Height adjustment of an armrest is the task: this is the sliding half of one of its legs. Heights are taken from the underside of the leg's base. The fixed half is a tube of 21 mm bore standing from 4 to 102. An M6 knob enters it at 85 from the inward side, and its tip can reach the opposite inner wall. The armrest plate's underside is at 135 at the lowest setting and rises 60 in steps of 15. A belt on the armrest can pull inward with 1 kN per leg, on a line 69 below that plate's underside. Four per trainer, 1200 a year.

Round tube of 20 x 2 slides in the 21 mm bore with room for paint. It is S235, sawn to 131 mm, so at the lowest setting it stands on the base at 4 and its top meets the armrest plate at 135, where it is welded.

Five 6.2 mm holes, 15 mm apart from 85 down to 25, give the settings. They pass one wall only. The knob's stud goes through a hole and presses on the far wall from inside, which locks the height and pushes the tube firmly against the bore, so the play doesn't rattle.

The belt bends the post most at the plate: 1 kN x 69 mm = 69 N m on 464 mm3, or 149 MPa. Raised fully, 38 mm still sits in the fixed tube. At its mouth the belt leaves 24 N m, but one of the holes lies there, with about 320 mm3 left: 75 MPa.

The part in CadQuery (millimetres):

```python
"""Inner post."""

import cadquery as cq

HANDLE_WALL = 2
REST_T = 4
INNER_POST_D = 20
REST_KNOB_Z = 85
REST_PITCH = 15
REST_SLIDE = 60
PLATE_Z = 135

post = (
    cq.Workplane("XY", origin=(0, 0, REST_T))
    .circle(INNER_POST_D / 2)
    .circle(INNER_POST_D / 2 - HANDLE_WALL)
    .extrude(PLATE_Z - REST_T)
)

# Holes through the +X wall only
holes = (
    cq.Workplane("YZ")
    .pushPoints([(0, REST_KNOB_Z - step) for step in range(0, REST_SLIDE + 1, REST_PITCH)])
    .circle(6.2 / 2)
    .extrude(INNER_POST_D)
)

result = post.cut(holes)
```
